On a grab's hydraulic cylinder, the hose that opens the tine ends near the base pin, but its oil is needed at the barrel's far end. A steel pipe along the barrel takes it there. This part joins hose to pipe.
- Barrel: 70 mm outside. Its wall is under pressure and must not be cut.
- Hose adapter: G1/4, parallel thread, sealed by a ring under an 18.2 mm collar; it points toward the base pin, with its axis 52 mm from the barrel's.
- Pipe: 10 x 1.5 mm, parallel to the barrel, its axis 46.5 mm from the barrel's, brazed in.
- Room: the part must end within 88 mm of the base pin's axis, where a plate of the tine comes near. Its face for the adapter lies 52 mm from that axis.
- 200 bar; 12 l/min with all five cylinders moving, which passes a 2.5 mm throttle farther on.
- 500 a year.

A small block, saddled to the barrel and welded there, does it without a hole in the wall. No oil reaches the saddle, so its weld only has to hold the block. I mill it from S355, 24 mm wide, 28 mm long and up to 64 mm from the barrel's axis. From 52 mm it ends at 80, short of the plate.

The G1/4 port goes into one end, with a 20 mm spot face for the adapter's seal. About 5.4 mm of steel is left outside the thread at the top and at both sides. The thread is tapped after welding, so heat and spatter can't spoil it.

The pipe's socket is in the other end, 10.2 mm wide and 5 mm deep, which leaves 0.1 mm all round for the braze. The two axes lie only 5.5 mm apart, so a 7 mm drilling from the socket breaks straight into the port's drilling. Seen end-on they overlap by 19.5 mm², four times the throttle's area, and no cross hole needs plugging.

CAD program (FreeCAD, mm):

```python
"""Pipe block. From the opening hose into the pipe; no oil reaches its saddle.

The z axis is the barrel's and points away from the base pin; z = 0 is the face for the adapter, 52 mm from that pin's axis.
"""

import FreeCAD as App
import Part
from FreeCAD import Vector
from math import radians, tan

BARREL_D = 70
BLOCK_LENGTH, BLOCK_WIDTH, BLOCK_TOP = 28, 24, 64           # saddled on the barrel, whose wall stays whole
PORT_R, PORT_DEPTH, SPOT_FACE_D, SPOT_FACE_DEPTH = 52, 21, 20, 0.5      # ISO 1179-1
PIPE_D, PIPE_WALL, PIPE_R, PIPE_PLAY, PIPE_SOCKET, PIPE_DRILLING = 10, 1.5, 46.5, 0.2, 5, 11
G14_D, G14_TAP_DRILL, G14_TAPPED = 13.16, 11.8, 14.5
FLIP = App.Rotation(Vector(0, 1, 0), 180)


def drilling(d, depth):
    """What a 118 degree drill takes out below z = 0."""
    tip = d / 2 / tan(radians(59))
    bore = Part.makeCylinder(d / 2, depth, Vector(0, 0, -depth))
    return bore.fuse(Part.makeCone(0, d / 2, tip, Vector(0, 0, -depth - tip)))


def port(depth):
    """A tapped port below z = 0, with its tap drill."""
    thread = Part.makeCylinder(G14_D / 2, G14_TAPPED, Vector(0, 0, -G14_TAPPED))
    return thread.fuse(drilling(G14_TAP_DRILL, depth)).removeSplitter()


def saddle():
    body = Part.makeBox(BLOCK_TOP, BLOCK_WIDTH, BLOCK_LENGTH, Vector(0, -BLOCK_WIDTH / 2, 0))
    return body.cut(Part.makeCylinder(BARREL_D / 2, BLOCK_LENGTH))


def hose_block():
    """A G1/4 port in a spot face, toward the base pin."""
    spot_face = Part.makeCylinder(SPOT_FACE_D / 2, SPOT_FACE_DEPTH, Vector(PORT_R, 0, 0))
    place = App.Placement(Vector(PORT_R, 0, SPOT_FACE_DEPTH), FLIP)
    hose_port = port(PORT_DEPTH - SPOT_FACE_DEPTH).transformed(place.toMatrix())
    return saddle().cut(spot_face).cut(hose_port)


def pipe_socket():
    socket = drilling(PIPE_D + PIPE_PLAY, PIPE_SOCKET)
    return socket.fuse(drilling(PIPE_D - 2 * PIPE_WALL, PIPE_DRILLING)).removeSplitter()


block = hose_block().cut(pipe_socket().translated(Vector(PIPE_R, 0, BLOCK_LENGTH)))

result = block.removeSplitter()
Part.show(result)
```
